Design the cover of a plug-in surge cartridge: it encloses parts at 2000 V, so it must be V-0, and latches into a bay, released by at most 25 N of finger force. Measured from the cartridge's centre and the bay's floor, on which the cover stands, it grips a carrier 15.7 × 41.6 × 44.2 mm with end ears 4 mm wide, 3.1 to 5.3 mm up and 21.6 mm out, and holds a lens 9.6 × 3.6 × 1.1 mm at 15 mm. Cartridges stand at 18 mm pitch between end walls 22.0 mm out, which lean to 22.2 mm at catch grooves 1 mm deep, 21.5 to 24.4 mm up, with corner slots, 1.3 mm wide for each cartridge, reaching 23.25 mm at the floor and 25.25 mm at 28.2 mm up; anything above 29 mm passes a 45 mm panel opening, at −40 to +70 °C, for 300,000 covers a year.

Width decides this cover. At 17.8 mm outside it leaves 0.2 mm to its neighbour, and a 16.2 mm bore clears the carrier by 0.25 mm a side, so the side walls are 0.8 mm at the mouth. PA6 V0 is moulded over a deep core, with slides for sides and ends.

Each end has a tongue 8.3 mm wide, cut free by 1 mm slits and hanging from its top. Its catch sits 13.7 mm below the root and engages by 0.6 mm. Plugging in strains the 1.1 mm root by 1.5 × 1.1 × 0.6 / 13.7² = 0.5%, and fingers on the ribs, nearer the root, by about 1.3%; nylon recovers from both. Release is estimated at 17 N, still to be tested.

Finger ribs 0.6 mm high bring the length to 44.8 mm, inside the panel opening. Four 1 mm wings run in the corner slots and guide the cartridge. Windows 5 mm wide snap over the ears, and the lens rests on a 0.6 mm ledge.

The model, in CadQuery:

```python
"""Sleeve: the cartridge's cover. X runs across its width and Y along its length, from the cartridge's centre.
Z = 0 lies 20.4 mm below the bay's floor, which is at BAY_Z: take 20.4 off a height here to get the brief's."""

from math import radians, tan
import cadquery as cq

DRAFT = 0.5
PLAY = 0.1
SLIP = 0.25
PITCH = 18
END = 45
TOWER_Z = 48.6
BAY_Z = 20.4
SLEEVE_X, SLEEVE_Y, BORE_X, BORE_Y = 8.9, 21.8, 8.1, 21
NOSE_Y, CAP_Z, EDGE_Z, CROWN_Z, CROWN_T = 22.4, 62, 63.6, 66.8, 1.8  # 45 mm nose, DIN 43880
CROWN_R = (NOSE_Y**2 + (CROWN_Z - EDGE_Z) ** 2) / (2 * (CROWN_Z - EDGE_Z))
BEVEL_Z, BEVEL_R, BEVEL = 65, 140, 24
WING_T, WING_Y = 1, (23, 25)
RIBS, RIB_Z, RIB_PITCH, RIB_R = 5, 50.6, 1.65, 0.6
TONGUE_W, TONGUE_Z, SLIT = 8.3, (42.6, 58), 1
NICK_Y, NICK_Z, NICK_W, NICK = 20.5, (57.5, 61.3), 0.6, 0.2
CATCH_W = 5
CATCH_Y = 22.8
CATCH_Z = 44.3
LENS_L, LENS_W, LENS_Y, LENS_T, LENS_LEDGE = 9.8, 3.8, 15, 1.1, 0.6
EAR_W = 4
EAR_Z = (23.5, 25.7)


def both(half):
    return -half, half


def block(x, y, z):
    """A box between two sizes on each axis."""
    middle = tuple(sum(span) / 2 for span in (x, y, z))
    return cq.Workplane("XY").box(*(abs(b - a) for a, b in (x, y, z))).translate(middle)


def crown(depth):
    """All that lies more than depth under the cartridge's curved top."""
    return (
        cq.Workplane("YZ")
        .moveTo(0, CROWN_Z - CROWN_R)
        .circle(CROWN_R - depth)
        .extrude(PITCH, both=True)
    )


def window(grow, depth):
    """The oval window's outline, from above the top to depth under it."""
    return (
        cq.Workplane("XY", origin=(0, LENS_Y, CAP_Z))
        .slot2D(LENS_L + grow, LENS_W + grow)
        .extrude(CROWN_Z - CAP_Z)
        .cut(crown(depth))
    )


def sleeve_room():
    outline = cq.Sketch().rect(2 * BORE_X, 2 * BORE_Y).vertices().fillet(0.5)
    return (
        cq.Workplane("XY", origin=(0, 0, BAY_Z))
        .placeSketch(outline)
        .extrude(CROWN_Z - BAY_Z, taper=DRAFT)
        .intersect(crown(CROWN_T))
    )


catch = (
    cq.Workplane("YZ")
    .polyline([(SLEEVE_Y, TONGUE_Z[0]), (CATCH_Y, CATCH_Z - 0.3), (CATCH_Y, CATCH_Z), (SLEEVE_Y, CATCH_Z)])
    .close()
    .extrude(CATCH_W / 2, both=True)
)

part = (
    cq.Workplane("YZ")
    .moveTo(-SLEEVE_Y, BAY_Z)
    .lineTo(SLEEVE_Y, BAY_Z)
    .lineTo(SLEEVE_Y, CAP_Z)
    .lineTo(NOSE_Y, CAP_Z)
    .lineTo(NOSE_Y, EDGE_Z)
    .threePointArc((0, CROWN_Z), (-NOSE_Y, EDGE_Z))
    .lineTo(-NOSE_Y, CAP_Z)
    .lineTo(-SLEEVE_Y, CAP_Z)
    .close()
    .extrude(SLEEVE_X, both=True)
    .edges("|X")
    .edges(">Z")
    .fillet(1)
)
ribs = (
    cq.Workplane("YZ")
    .pushPoints([(y, RIB_Z + i * RIB_PITCH) for y in both(SLEEVE_Y) for i in range(RIBS)])
    .circle(RIB_R)
    .extrude(SLEEVE_X, both=True)
)
part = part.union(ribs)

# crescent bevels along the top
bevel = (
    cq.Workplane("XZ")
    .polyline([(SLEEVE_X, BEVEL_Z), (SLEEVE_X, BEVEL_Z + 3), (SLEEVE_X - 3 * tan(radians(BEVEL)), BEVEL_Z + 3)])
    .close()
    .revolve(360, (0, BEVEL_Z - BEVEL_R), (1, BEVEL_Z - BEVEL_R))
)
part = part.cut(bevel).cut(bevel.mirror("YZ"))

wings = (
    cq.Workplane("YZ")
    .workplane(offset=-SLEEVE_X)
    .polyline([(SLEEVE_Y, BAY_Z), (WING_Y[0], BAY_Z), (WING_Y[1], TOWER_Z), (SLEEVE_Y, TOWER_Z + 0.4)])
    .close()
    .extrude(WING_T)
    .edges("|X")
    .edges("not <Y")
    .fillet(0.8)
    .mirror("YZ", union=True)
    .mirror("XZ", union=True)
)
part = part.union(wings)

# tongues; windows for the carrier's ears
slit = block(both(SLIT / 2), (BORE_Y - 1, END), (TONGUE_Z[0] - SLIT, TONGUE_Z[1]))
openings = (
    block(both(TONGUE_W / 2), (BORE_Y - 1, END), (TONGUE_Z[0] - SLIT, TONGUE_Z[0]))
    .union(slit.translate((-(TONGUE_W + SLIT) / 2, 0, 0)))
    .union(slit.translate(((TONGUE_W + SLIT) / 2, 0, 0)))
    .union(block(both(EAR_W / 2 + 2 * SLIP), (BORE_Y - 1, END), (EAR_Z[0] - 2 * PLAY, EAR_Z[1])))
)
for angle in (0, 180):
    part = part.cut(openings.rotate((0, 0, 0), (0, 0, 1), angle))
    part = part.union(catch.rotate((0, 0, 0), (0, 0, 1), angle))

# nicks beside the grips
nicks = (
    cq.Workplane("XY", origin=(0, 0, NICK_Z[0]))
    .rarray(2 * SLEEVE_X, 2 * NICK_Y, 2, 2)
    .rect(2 * NICK, NICK_W)
    .extrude(NICK_Z[1] - NICK_Z[0])
)
part = part.cut(nicks)

part = part.cut(window(0, LENS_T))
part = part.cut(window(-2 * LENS_LEDGE, CROWN_T + 1))
part = part.cut(sleeve_room())

result = part
```
